- Shuts a steel ballast bar into the wing tip of a pool vacuum, for good.
- Datum: the trough floor on which the bar lies.
- Bar: 15.9 by 50 mm, 6.35 mm high.
- Trough: 20.8 mm wide at its floor, between two soft walls; the flat floor is 55.6 mm long.
- The wing is moulded in TPU and bends in use, so the joint must bend with it.
- Submerged in chlorinated or salted water, and in the sun between uses.
- Two per cleaner, 40,000 a year.

Since the wing bends and the bar must never come out, the cover is moulded in the same TPU and welded to the trough's floor on a hot plate. A rigid lid or screws would work loose in the soft wall.

It is an open box turned upside down, 20.6 by 54.4 mm, which leaves 0.1 mm to each side wall and 1.2 mm in all at the ends. Its rim is nearly 2 mm wide along the sides and 1.7 mm at the ends, and this is the weld face. The hollow is 0.4 mm wider than the bar on each side and 0.5 mm longer at each end, so the bar does not disturb the weld. It is 7.45 mm deep, 1.1 mm more than the bar's height, and 1 mm of that is stock for the weld: the hot plate melts about 0.5 mm off the rim and as much off the floor, so the cover sinks by about 1 mm. The 0.1 mm that remains over the bar keeps it from rattling. Without the stock, the roof would meet the bar after 0.1 mm and hold the joint open. The roof is 1.6 mm thick. One degree of draft inside and out frees the part from its mould.

The model, in CadQuery:

```python
"""Weight cover."""

import cadquery as cq

DRAFT = 1.0
CARRIER_X, CARRIER_T = (224, 250), 2.6  # outside faces
WEIGHT = (15.875, 50, 6.35)
WELD_STOCK = 1  # the cover sinks by this much as its rim and the trough's floor melt


def make_weight_cover():
    """Shuts the weight into the carrier's trough."""
    x, y, high = (CARRIER_X[1] - CARRIER_X[0]) / 2 - CARRIER_T - 0.1, WEIGHT[1] / 2, WEIGHT[2] + 0.1 + WELD_STOCK
    outside = cq.Sketch().rect(2 * x, 2 * (y + 2.2)).vertices().fillet(1.5)
    pocket = cq.Workplane("XY").rect(WEIGHT[0] + 0.8, 2 * (y + 0.5)).extrude(high, taper=DRAFT)
    return cq.Workplane("XY").placeSketch(outside).extrude(high + 1.6, taper=DRAFT).cut(pocket)


result = make_weight_cover()
```
